Close the open top of a lamp's pole, a steel tube 16 mm outside and 14 mm inside, standing about 1.3 m above the floor where people look down on it. The closure carries no load beyond a knock, must not come off in the hand, and has to look like one piece with the tube, which is brazed at other places and then polished and brass plated as a whole. Inside the tube, the first 100 mm below the rim are free; 4,000 are needed a year.

Since the tube is brazed and plated anyway, the cap goes through the same steps: it is turned from S355 bar and silver brazed in. A plastic plug would show as a different material and could not go through the brazing shop with the tube.

The visible part is a disc 1 mm thick and 16 mm across, flush with the tube, with a 0.3 mm edge break. Below it a 13.9 mm plug leaves 0.05 mm a side for the braze. The plug is 6 mm long, six times the tube's wall, which is ample lap for a part that only meets knocks. The underside of the disc butts on the tube's end and sets the depth without a jig. Solid bar is simplest here, as a bore would save only a few grams.

The model, in OpenSCAD:

```openscad
// Top cap, drawn upside down: z = 0 is the tube's rim, and +z points down into the tube.

$fn = 96;

EDGE = 0.3; // edge break
BRAZE_GAP = 0.1; // on the diameter, for silver braze; the tubes are EN 10305 precision tube, within 0.08 inside and out
POLE_D = 16;
POLE_WALL = 1;
PLUG_D = POLE_D - 2 * POLE_WALL - BRAZE_GAP;
CAP_T = 1;
CAP_PLUG = 6;

rotate_extrude()
    polygon([
        [0, -CAP_T],
        [POLE_D / 2 - EDGE, -CAP_T],
        [POLE_D / 2, -CAP_T + EDGE],
        [POLE_D / 2, 0],
        [PLUG_D / 2, 0],
        [PLUG_D / 2, CAP_PLUG - EDGE],
        [PLUG_D / 2 - EDGE, CAP_PLUG],
        [0, CAP_PLUG],
    ]);
```
